Each of a robot's six motors reads its shaft's angle with a sensor board that looks at a small magnet on the shaft's end. Something must carry that magnet.

- Shaft: steel, 8 or 14 mm across at its end, with a centre hole 4 mm wide and 7 mm deep.
- Magnet: 8 mm across, 2.5 mm thick, magnetised across its diameter.
- Board: its face lies 10 mm from the shaft's end. The magnet should stop 2 to 3 mm short of it.
- Steel closer than 4 mm behind the magnet would draw off its field.
- The surrounding brake has an 18 mm bore in the smallest motor.
- Up to about 4,200 rpm, with no load but its own weight.
- One pattern for all motors: 2,400 a year.

Brass does not disturb the magnet's field and cuts quickly, which matters for 2,400 small turned pieces a year.

The head puts 5 mm of brass between shaft and magnet, 1 mm more than asked. With the 2.5 mm magnet on top it ends 7.5 mm from the shaft, so 2.5 mm is left to the board.

A pocket of 8.1 mm, as deep as the magnet is thick, centres the magnet and leaves 0.05 mm all round for adhesive. The head is 11 mm across, which gives the pocket a rim of about 1.5 mm and clears the smallest brake's bore by 3.5 mm.

The stem is 3.96 mm across and 6 mm long. It slips into the shaft's hole and is bonded, with 1 mm left below it for spare adhesive. Both shaft sizes have the same hole, so one holder serves all six motors.

CAD program (FreeCAD, mm):

```python
"""Magnet holder. z = 0 is the floor of the magnet's pocket; the shaft's end lies at z = -5, and the board toward +z."""

import FreeCAD as App
import Part
from FreeCAD import Vector

MAGNET = (8, 2.5)
HOLDER_D, HOLDER_FLOOR, HOLDER_STEM = 11, 5, (4, 6)  # brass between the magnet and the steel shaft
PLAY = 0.04
LEAD_IN = 0.5
STEM_LEAD_IN = 0.3


def turned(points):
    """A closed run of (radius, z), revolved about Z."""
    wire = Part.makePolygon([Vector(r, 0, z) for r, z in points + points[:1]])
    return Part.Face(wire).revolve(Vector(0, 0, 0), Vector(0, 0, 1), 360)


def magnet_holder_profile():
    """The half section, with a lead-in on every square outer corner."""
    stem_r = (HOLDER_STEM[0] - PLAY) / 2
    holder_r = HOLDER_D / 2
    bottom = -HOLDER_FLOOR - HOLDER_STEM[1]
    top = MAGNET[1]
    return [
        (0, bottom),
        (stem_r - STEM_LEAD_IN, bottom),
        (stem_r, bottom + STEM_LEAD_IN),
        (stem_r, -HOLDER_FLOOR),
        (holder_r - LEAD_IN, -HOLDER_FLOOR),
        (holder_r, -HOLDER_FLOOR + LEAD_IN),
        (holder_r, top - LEAD_IN),
        (holder_r - LEAD_IN, top),
        (0, top),
    ]


# magnet pocket, open toward +z
pocket = Part.makeCylinder((MAGNET[0] + 0.1) / 2, MAGNET[1] + 0.5)

result = turned(magnet_holder_profile()).cut(pocket)
Part.show(result)
```
